Closes a DC motor's rear end, holds its bearing and houses the brushes. Datum: the shell's rear face, z rearward; radii (r) from the motor axis, in mm.

- Shell: bore 103, 15 deep; two M4 screws at z −9, 18° and 198°.
- Bearing 28 × 8 at z 2.5 to 10.5, then a 1.4 wave washer.
- Live commutator, 30 across, to z −1.
- Brush plate 85.7 across, back at z 0, two M3 screws at r 20, 0° and 180°. Brush guides reach z −14, their pigtails −17.5. Live straps behind: r 25.5 to 40.5, 5 deep with their joints, 2.5 clear; insulated leads 7 deep.
- Lead bushes, 7 across: z 4.5, 80° and 100°.
- Two M5 tie bolts, r 47, 0° and 180°, heads 8.5.
- Shim and support plate at z 12.5: shim hole 40.2; four M4 screws, r 47.5, at 45°; sixteen 8 mm air holes, r 33.
- Loads: bearing 140 N, plate 310 N.
- Must be removable in a shed. 40 yearly.

Nearly everything here is concentric, so it is turned from 6061 bar, and the bearing seat runs true to the spigot that fits the shell.

The spigot is 102.9 mm across and 14 mm long, enough to surround the brush guides. Its 86 mm bore leaves a wall of 8.4 mm, which holds the tie-bolt holes and the threads for the shell screws.

Behind the brush plate a ring-shaped recess, 9 mm deep, takes straps and leads. It leaves a 46 mm hub for the bearing and a 3.5 mm floor. Both walls stay 2.5 mm from the live straps. The hub's mouth is opened to 34 mm, which keeps it 2 mm outside the commutator's radius.

Sixteen 8 mm vents go through the floor in line with the plate's holes. The tie-bolt heads are sunk 2.5 mm. A 39.96 mm nose centres the shim. Two notches at the front edge of the band let a screwdriver prise the shield off.

CAD program (FreeCAD, mm):

```python
"""Rear shield.

z points rearward from the spigot's front end; the shell's rear face, the brief's datum, lies at z = 14.
"""

import math

import FreeCAD as App
import Part
from FreeCAD import Vector

PILOT_PLAY = 0.04  # taken off the nose's diameter
SPIGOT_PLAY = 0.1  # the shields in the motor shell
LEAD_IN = 0.5
M5_CLEAR = 5.5
PLATE_T, RIM_T = 3, 20
INNER_Y = PLATE_T + RIM_T
CASE_BACK = INNER_Y + PLATE_T
BRUSH_END_BEARING = (12, 28, 8, 17.1)  # 6001: smaller than the commutator, so the brushes slide off over it
SHELL_L = 105
SHIELD_D, COLLAR_T, BAND_T = 107, 2, 12.5
FLANGE_T = 8
MOTOR_PILOT_D = 40  # the nose, before its play
SHELL_Y = CASE_BACK + FLANGE_T + COLLAR_T
SHELL_END = SHELL_Y + SHELL_L
SHELL_SCREW_ANGLES = (18, 198)
SHELL_SCREW_IN = 9
NOTCH_R, NOTCH_DEPTH, NOTCH_L = 3.5, 1.8, 7  # pry notches in the band
TIE_SCREW_PCD, TIE_SCREW_TAP = 95, 10.5
SPIGOT_D = 103
REAR_SPIGOT_L = 14
TIE_BOLT_PCD = 94
TIE_BOLT_BORE = 9.5
TIE_BOLT_SINK = 2.5
HUB_MOUTH_D, HUB_MOUTH_L = 34, 2.5  # keeps hub and bearing clear of the live commutator
BRUSH_END_Y = SHELL_END + HUB_MOUTH_L
WAVE_WASHER = (23, 27.6, 0.3, 1.4)  # inside, outside, sheet, fitted height (3.4 free)
BRUSH_ROOM_D, REAR_HUB_D, WIRE_ROOM_L = 86, 46, 9
VENTS, VENT_D, VENT_PCD = 16, 8, 66  # through rear shield, shim and support plate
BRUSH_PLATE_PCD = 40
BRUSH_PLATE_TAP = 7
RED_ANGLE, BLACK_ANGLE, LEAD_Y = 80, 100, SHELL_END + 4.5
BUSH_D = 7
UP = Vector(0, 0, 1)
DOWN = Vector(0, 0, -1)


def polar(radius, angle):
    return (radius * math.cos(math.radians(angle)), radius * math.sin(math.radians(angle)))


TIE_HOLES = [polar(TIE_SCREW_PCD / 2, a) for a in range(45, 360, 90)]
TIE_BOLT_HOLES = [polar(TIE_BOLT_PCD / 2, a) for a in (0, 180)]
BRUSH_PLATE_HOLES = [polar(BRUSH_PLATE_PCD / 2, a) for a in (0, 180)]
VENT_HOLES = [polar(VENT_PCD / 2, k * 360 / VENTS) for k in range(VENTS)]


def drill(places, z, diameter, depth, direction):
    """Cylinders that start at height z and run along direction."""
    return [Part.makeCylinder(diameter / 2, depth, Vector(x, y, z), direction) for x, y in places]


def radial(radius, angle, z, diameter, depth):
    """A cylinder that runs inward from a place on a round wall."""
    return Part.makeCylinder(diameter / 2, depth, Vector(*polar(radius, angle), z), Vector(*polar(-1, angle), 0))


def contour(*steps):
    """The (diameter, z) corners of a stepped outside or bore.

    Each step is (diameter, from z, to z), then its chamfers at the low and the high end;
    a bore's chamfers are negative.
    """
    corners = []
    for d, z0, z1, *breaks in steps:
        low, high = breaks or (0, 0)
        corners += [(d - 2 * low, z0), (d, z0 + abs(low))] if low else [(d, z0)]
        corners += [(d, z1 - abs(high)), (d - 2 * high, z1)] if high else [(d, z1)]
    return list(dict.fromkeys(corners))


def half_section(outside, inside):
    """What is revolved about z for a turned piece."""
    points = [Vector(d / 2, 0, z) for d, z in [*outside, *reversed(inside)]]
    return Part.Face(Part.makePolygon(points + points[:1]))


REAR_SHIELD_Y = SHELL_END - REAR_SPIGOT_L
BAND_BACK = REAR_SPIGOT_L + BAND_T
REAR_SHIELD_L = BAND_BACK + PLATE_T
BRUSH_END_FLOOR = BRUSH_END_Y + BRUSH_END_BEARING[2] + WAVE_WASHER[3] - REAR_SHIELD_Y
REAR_SHIELD_OUTSIDE = contour(
    (SPIGOT_D - SPIGOT_PLAY, 0, REAR_SPIGOT_L, LEAD_IN, 0),
    (SHIELD_D, REAR_SPIGOT_L, BAND_BACK, 0, LEAD_IN),
    (MOTOR_PILOT_D - PILOT_PLAY, BAND_BACK, REAR_SHIELD_L, 0, LEAD_IN),
)
REAR_SHIELD_INSIDE = contour(
    (BRUSH_ROOM_D, 0, REAR_SPIGOT_L, -LEAD_IN, 0),
    (HUB_MOUTH_D, REAR_SPIGOT_L, REAR_SPIGOT_L + HUB_MOUTH_L),
    (BRUSH_END_BEARING[1], REAR_SPIGOT_L + HUB_MOUTH_L, BRUSH_END_FLOOR, -LEAD_IN, 0),
)
NOTCHES = [polar(SHIELD_D / 2 - NOTCH_DEPTH + NOTCH_R, a) for a in SHELL_SCREW_ANGLES]

section = half_section(REAR_SHIELD_OUTSIDE, [*REAR_SHIELD_INSIDE, (0, BRUSH_END_FLOOR), (0, REAR_SHIELD_L)])
shield = section.revolve(Vector(0, 0, 0), UP, 360)

# room for the straps and leads
wire_room = Part.makeCylinder(BRUSH_ROOM_D / 2, WIRE_ROOM_L, Vector(0, 0, REAR_SPIGOT_L))
wire_room = wire_room.cut(Part.makeCylinder(REAR_HUB_D / 2, WIRE_ROOM_L, Vector(0, 0, REAR_SPIGOT_L)))
shield = shield.cut(wire_room).removeSplitter()

cutters = drill(VENT_HOLES, 0, VENT_D, REAR_SHIELD_L, UP)
cutters += drill(NOTCHES, REAR_SPIGOT_L, 2 * NOTCH_R, NOTCH_L, UP)
cutters += drill(BRUSH_PLATE_HOLES, REAR_SPIGOT_L, 3, BRUSH_PLATE_TAP, UP)  # M3
cutters += drill(BRUSH_PLATE_HOLES, REAR_SPIGOT_L, 2.5, BRUSH_PLATE_TAP + 2, UP)
cutters += drill(TIE_BOLT_HOLES, BAND_BACK, M5_CLEAR, BAND_BACK, DOWN)
cutters += drill(TIE_BOLT_HOLES, BAND_BACK, TIE_BOLT_BORE, TIE_BOLT_SINK, DOWN)
cutters += drill(TIE_HOLES, BAND_BACK, 4, TIE_SCREW_TAP, DOWN)  # M4
cutters += drill(TIE_HOLES, BAND_BACK, 3.3, TIE_SCREW_TAP + 2.5, DOWN)
for a in SHELL_SCREW_ANGLES:
    cutters.append(
        radial(SPIGOT_D / 2, a, REAR_SPIGOT_L - SHELL_SCREW_IN, 4, (SPIGOT_D - BRUSH_ROOM_D) / 2 + 1)  # M4
    )
for a in (RED_ANGLE, BLACK_ANGLE):
    cutters.append(radial(SHIELD_D / 2, a, LEAD_Y - REAR_SHIELD_Y, BUSH_D, (SHIELD_D - BRUSH_ROOM_D) / 2 + 1))
for cutter in cutters:
    shield = shield.cut(cutter)

result = shield.removeSplitter()
Part.show(result)
```
